- Closes the battery bay in the curved belly of a toy dog. A child must not open it without a tool, nor find an edge to pull.
- Datum: middle of the bay's roof, x forward, depths downward.
- Belly shell: 2 mm wall, about 14.8 deep at the middle. Its opening is 36.3 × 34.3 at roof level and widens 0.8° a side; a 1 mm ledge runs round it inside the wall. Behind the front edge is a notch 8.6 wide; beyond it, at x 20.6, stands the wall of the loudspeaker's horn.
- Threaded M2 insert at (−14, 5), face at 8.3 deep. The M2 × 6 screw carries a retaining washer, 4.5 × 0.5.
- Cell: 25 × 31 × 8 against the roof, centred at x 4, with a foam pad of 20 × 22 × 2 under it. The pad wants about 0.6 squeeze.
- Indoor use, opened a few times in its life.
- 100,000 a year.

The door is a patch of the belly itself, 2 mm thick and with the same curve, so it lies flush with a gap of 0.15 mm all round. It is moulded in ABS like a small shell, with its parting on the outer curve.

One screw is enough if the other end hooks. At the front a tab 8 mm wide and 1.4 mm thick reaches about 2 mm behind the belly wall, and ends 0.2 mm short of the loudspeaker's horn; the door goes in tab first and swings shut.

At the back a tube rises to 8.8 mm below the bay's roof. That leaves exactly the washer's 0.5 mm under the insert. The screw's head sits in a well below this tube, about 0.5 mm under the belly's curve. A finger can touch it there, but with only 0.35 mm of room round it can't grip it: it takes a screwdriver.

Five ribs, 1.2 mm thick and 17 mm long, end 9.4 mm below the roof. Cell and pad measure 10 mm, so the foam is squeezed by 0.6 mm and the cell cannot rattle. Ribs do this with less plastic than a thick door, and with fainter sink marks: at the root they are 1.3 mm thick, 65% of the wall, where 60% is the usual limit. The tab's root, where the door is 3.5 mm thick, will show more. Both lie under the dog.

The part in CadQuery (millimetres):

```python
"""Battery door. A patch of the belly: its tab hooks inside the wall, and its ribs press the cell's foam pad.

Origin on the dog's shoulder axis, level with the trunk's seam, z up: the middle of the bay's roof lies at (-6, 0, -17.4).
"""

import math
from functools import cache
import cadquery as cq

WALL = 2
DRAFT = 0.8
SLOPE = math.tan(math.radians(DRAFT))
GAP = 0.1
CLEAR_R = 1.2
WELL_R = 2.35
TUBE_R = 3.5
WELL_FLOOR = 1.8
CHEST = (3, 26, 63, 34.5, 32, 32.5, 2.5, 2.3)
PIVOT_X = -45
STEP_X = -33.1
COLLAR_R = 26.3
COLLAR_H = 24.6
BIB_H, BIB_W = 3.4, 21  # the swelling round the neck
BAY_X = -6
BAY_L = 34
BAY_W = 32
BAY_TOP = -17.4
LEDGE = 1
DOOR_SCREW, DOOR_SEAT, TAB_W = (-20, 5), -26.2, 8
CELL_SIZE, CELL_X = (25, 31, 8), -2  # 802530 lithium polymer pack
CELL_PAD, CELL_SQUEEZE, DOOR_RIB_Y = (20, 22, 2, 2), 0.6, (-9, -4.5, 0, 4.5, 9)  # foam between cell and door: length, width, corner, thickness


def polar(r, angle, start=(0, 0)):
    return start[0] + r * math.cos(math.radians(angle)), start[1] + r * math.sin(math.radians(angle))


X = cq.Vector(1, 0, 0)


def rod(r, z0, z1, at=(0, 0), draft=DRAFT):
    """A round post or hole along z, of radius r at z0, that widens toward z1 by its draft."""
    height = abs(z1 - z0)
    way = cq.Vector(0, 0, math.copysign(1, z1 - z0))
    return cq.Workplane(obj=cq.Solid.makeCone(r, r + height * math.tan(math.radians(draft)), height, cq.Vector(*at, z0), way))


def brick(x0, x1, y0, y1, z0, z1, draft=0.0):
    """A rib or pocket of these sizes at z0, that widens toward z1 by its draft."""
    length, width, height = x1 - x0, y1 - y0, abs(z1 - z0)
    if not draft:
        return cq.Workplane(origin=(x0, y0, min(z0, z1))).box(length, width, height, centered=False)
    grow = height * math.tan(math.radians(draft))
    return (
        cq.Workplane(origin=((x0 + x1) / 2, (y0 + y1) / 2, z0))
        .rect(length, width)
        .workplane(offset=z1 - z0)
        .rect(length + 2 * grow, width + 2 * grow)
        .loft(ruled=True)
    )


def pad(x, y, length, width, corner, z0, z1, draft=DRAFT):
    """A rounded block of these sizes at z0, that widens toward z1 by its draft."""
    plane = cq.Plane((x, y, z0), (1, 0, 0), (0, 0, math.copysign(1, z1 - z0)))
    outline = cq.Sketch().rect(length, width).vertices().fillet(corner)
    return cq.Workplane(plane).placeSketch(outline).extrude(abs(z1 - z0), taper=-draft)


def turned(points):
    """A body of revolution about z from its half section (r, z)."""
    return cq.Workplane("XZ").polyline(points).close().revolve(360, (0, 0), (0, 1))


def well(at, z0, z1):
    """The way for a screw through a floor at z0, and the well of its head, out to z1."""
    way = math.copysign(1, z1 - z0)
    return turned([(0, z0 - way * 2), (CLEAR_R, z0 - way * 2), (CLEAR_R, z0 + way * WELL_FLOOR), (WELL_R, z0 + way * WELL_FLOOR), (WELL_R + abs(z1 - z0) * SLOPE, z1), (0, z1)]).translate((*at, 0))


def loop(points):
    """A smooth closed line through points."""
    return cq.Wire.assembleEdges([cq.Edge.makeSpline(points, periodic=True, parameters=list(range(len(points) + 1)))])


def ease(x, start, end):
    t = min(max((x - start) / (end - start), 0), 1)
    return t * t * (3 - 2 * t)


def skin(rings, inset=0.0):
    """A smooth solid through rings of points that follow each other along x, moved inward by inset."""
    moved = []
    for i, ring in enumerate(rings):
        before, after = rings[max(i - 1, 0)], rings[min(i + 1, len(rings) - 1)]
        moved.append([p + (after[k] - before[k]).cross(ring[(k + 1) % len(ring)] - ring[k - 1]).normalized() * inset for k, p in enumerate(ring)])
    for i in (0, -1):
        level = sum(p.x for p in moved[i]) / len(moved[i])
        moved[i] = [cq.Vector(level, p.y, p.z) for p in moved[i]]
    return cq.Workplane(obj=cq.Solid.makeLoft([loop(ring) for ring in moved]))


def egg_radius(egg, x, c, s):
    middle, ahead, behind, wide, above, below, n_above, n_below = egg
    high, n = (above, n_above) if s > 0 else (below, n_below)
    return (abs(c / wide) ** n + abs(s / high) ** n) ** (-1 / n) * math.sqrt(1 - ((x - middle) / (ahead if x > middle else behind)) ** 2)


def round_about(count):
    """Cosine and sine of count even steps, starting beside the bottom."""
    return [polar(1, 360 * (k + 0.5) / count - 90) for k in range(count)]


@cache
def chest_body(inset=0.0):
    """An egg that swells round the neck, and steps down to the ball of the waist."""
    middle, ahead = CHEST[:2]
    rings = []
    for x in [PIVOT_X - 8 + 2.3 * k for k in range(25)] + [middle + ahead * math.sin(math.radians(a)) for a in range(3, 88, 6)]:
        ring = []
        for c, s in round_about(40):
            ball = math.sqrt(1 - (min(x - PIVOT_X, 20) / COLLAR_R) ** 2) / math.hypot(c / COLLAR_R, s / COLLAR_H)
            step = STEP_X - 3 * s * s
            r = ball + (egg_radius(CHEST, x, c, s) - ball) * ease(x, step - 3.5, step + 4.5)
            p = cq.Vector(x, r * c, r * s)
            swell = BIB_H * ease(abs(p.y), BIB_W, BIB_W - 9) * ease(p.z, 5, 22) * (0.35 * ease(x, -17, -7) + 0.65 * ease(x, 7, 19))
            ring.append(p + (p - X * middle).normalized() * swell)
        rings.append(ring)
    return skin(rings, inset)


def bay(grow, z0=BAY_TOP, z1=-40):
    return pad(BAY_X, 0, BAY_L + 2 * grow, BAY_W + 2 * grow, 1.5 + grow, z0, z1)


front, under_cell = BAY_X + BAY_L / 2, BAY_TOP - CELL_SIZE[2] - CELL_PAD[3] + CELL_SQUEEZE
inside = [rod(TUBE_R - 0.2, DOOR_SEAT, -40, DOOR_SCREW).intersect(bay(-0.25))]
inside += [brick(CELL_X - 9.5, CELL_X + 7.5, y - 0.6, y + 0.6, under_cell, -40, DRAFT) for y in DOOR_RIB_Y]
tab = brick(front - 4, front + 3.4, -TAB_W / 2, TAB_W / 2, -20, -40).intersect(chest_body(WALL / 2 + 0.2))
rim = brick(front, front + 9, -9, 9, -20, -45).cut(bay(LEDGE + 0.04)).cut(chest_body(WALL + GAP))

door = bay(LEDGE).intersect(chest_body()).cut(chest_body(WALL))
for feature in inside:
    door = door.union(feature.intersect(chest_body(WALL / 2 + 0.2)))
door = door.union(tab.cut(chest_body(WALL + 1.5)).cut(rim))
door = door.cut(well(DOOR_SCREW, DOOR_SEAT, -40))

result = door
```
